The doors, hatches and tube cover of a laser cutter are folded steel pans on 8 mm pivot pins, and this part gives each pin a second bearing inside the pan, 34 mm from the frame; 3,600 are needed a year. From the pin's axis, the inside of the pan's face is 8.5 mm in front, its edge flange 16.5 mm outward, its rim about 8 mm behind, and on some doors a stiffening bar 17 mm toward the free edge; the pin has 4.3 mm free between its clip and its head. The worst pin carries about 200 N at the frame, from a gas stay that pushes against the cover's weight, of which some 50 N reaches this bearing, and five of the twelve in a machine also hold an M4 earth stud, which must be reachable behind the rim and keep clear of a jamb 21 mm outward while the door swings 129°.

One flat piece does both jobs, bearing and earth point, so it is laser-cut from 4 mm S235 and the pin hole is drilled. Steel can be welded to the pan.

The 4 mm thickness fits the pin's 4.3 mm space with 0.3 mm of play. Under 50 N the hole sees only 50 / (8 × 4) = 1.6 MPa.

Two straight edges lie against the pan's face and edge flange, and a third meets the stiffening bar where there is one. The corner between the first two is rounded to 2.5 mm to clear the pan's bend. The hole is 8.4 mm, which gives the pin 0.4 mm of freedom for errors in welding.

The ear rises 24 mm behind the axis, with its 4 mm stud hole at 17 mm, so the nut sits beyond the rim. It stands on the free-edge side of the pin, and opening the door swings it away from the jamb. All twelve have the ear, so there is one part to stock.

The model, in CadQuery:

```python
"""Pivot lug."""

import cadquery as cq

T = 1.5  # sheet steel; every bend has an inside radius of one thickness
RETURN = 18
PIVOT_IN = 18
PIVOT_DEEP = 10
PIVOT_LUG_T = 4
PIVOT_LUG_HOLE = 8.4
PIVOT_EAR = (9, 17)
STILE_AT = PIVOT_EAR[0] + 8  # behind the line on which an open door meets its jamb


def make_pivot_lug():  # a pin's second bearing in a door; the ear takes an earth stud
    flange, face, rim, (u, v) = T - PIVOT_IN, T - PIVOT_DEEP, RETURN - PIVOT_DEEP, PIVOT_EAR
    return (
        cq.Workplane("XY")
        .polyline([(flange, face), (STILE_AT, face), (STILE_AT, v + 7), (u - 8, v + 7), (u - 8, rim), (flange, rim)])
        .close()
        .extrude(PIVOT_LUG_T / 2, both=True)
        .edges("|Z and >Y")
        .fillet(6)
        .edges(cq.selectors.NearestToPointSelector((flange, face, 0)))
        .fillet(2.5)
        .edges(cq.selectors.NearestToPointSelector((u - 8, rim, 0)))
        .fillet(3)
        .faces(">Z")
        .workplane(origin=(0, 0, 0))
        .hole(PIVOT_LUG_HOLE)
        .pushPoints([PIVOT_EAR])
        .hole(4)
    )


result = make_pivot_lug()
```
